This rod drives the PTFE sealing cap of a microlitre syringe along a 0.728 mm glass bore. Measure rearwards from the cap's front face with the plunger empty. The cap has a blind hole 0.4 mm across, from 0.6 mm to its rear end at 3.0 mm; its outside there is 0.65 mm and must not swell until it touches the glass. A thumb button with a 0.7 mm hole sits on the rod from 96.7 to 98.5 mm; it is to be flush with the rod's end and laser-welded to it there. The straight bore ends at 79.5 mm, and the plunger draws back 60 mm. At full draw the thumb, keeping the button on the axis, pushes with up to 4.3 N. Drawing back pulls the cap with 1.4 N. 10,000 rods a year are needed.

Buckling decides this part, so the rod is as thick as the bore allows: 0.69 mm, 0.019 mm clear all round. At full draw 77.2 mm stands free behind the straight bore. Spring-hard 304 wire, guided at both ends, then buckles at 20.2 × 190,000 × 0.0111 / 77.2² = 7.1 N, against 4.3 N. The wire is straightened and centreless ground.

The front 2.4 mm is turned down to a stem with three barbs, 0.5 mm across on a 0.4 mm core. They stretch the cap to √(0.65² − 0.4² + 0.5²) = 0.716 mm, still clear of the glass. Their rear faces total 0.21 mm², which at PTFE's 12 MPa hold about 2.5 N against the 1.4 N pull.

A 0.35 mm nose leads into the cap. The stem returns to 0.5 mm at its root, and the shoulder behind it pushes on the cap's rear end.

The model, in OpenSCAD:

```openscad
// Plunger rod.

$fn = 96;

ROD_D = 0.69;
TIP_BORE = 0.4;
TIP_FLOOR = 0.6;
TIP_REAR = 3;
BARBS = 3;
BARB_D = 0.5;
BARB_L = 0.2;
BARB_PITCH = 0.6;
STEM_NOSE = 0.35;  // leads into the cap
BUTTON_T = 1.5;
BUTTON_FRONT = 97;
ROD_END = BUTTON_FRONT + BUTTON_T;

// The outline of the barbs, from the nose to the rod's shoulder.
function stem() = [
    [STEM_NOSE / 2, TIP_FLOOR],
    for (n = [0 : BARBS - 1])
        let (z = TIP_FLOOR + n * BARB_PITCH)
            each [
                [BARB_D / 2, z + BARB_L],
                [TIP_BORE / 2, z + BARB_L],
                [TIP_BORE / 2, z + BARB_PITCH]
            ],
    [BARB_D / 2, TIP_FLOOR + BARBS * BARB_PITCH + BARB_L],
    [BARB_D / 2, TIP_REAR]
];

module rod() {
    rotate_extrude()
        polygon([
            [0, TIP_FLOOR],
            each stem(),
            [ROD_D / 2, TIP_REAR],
            [ROD_D / 2, ROD_END],
            [0, ROD_END]
        ]);
}

rod();
```
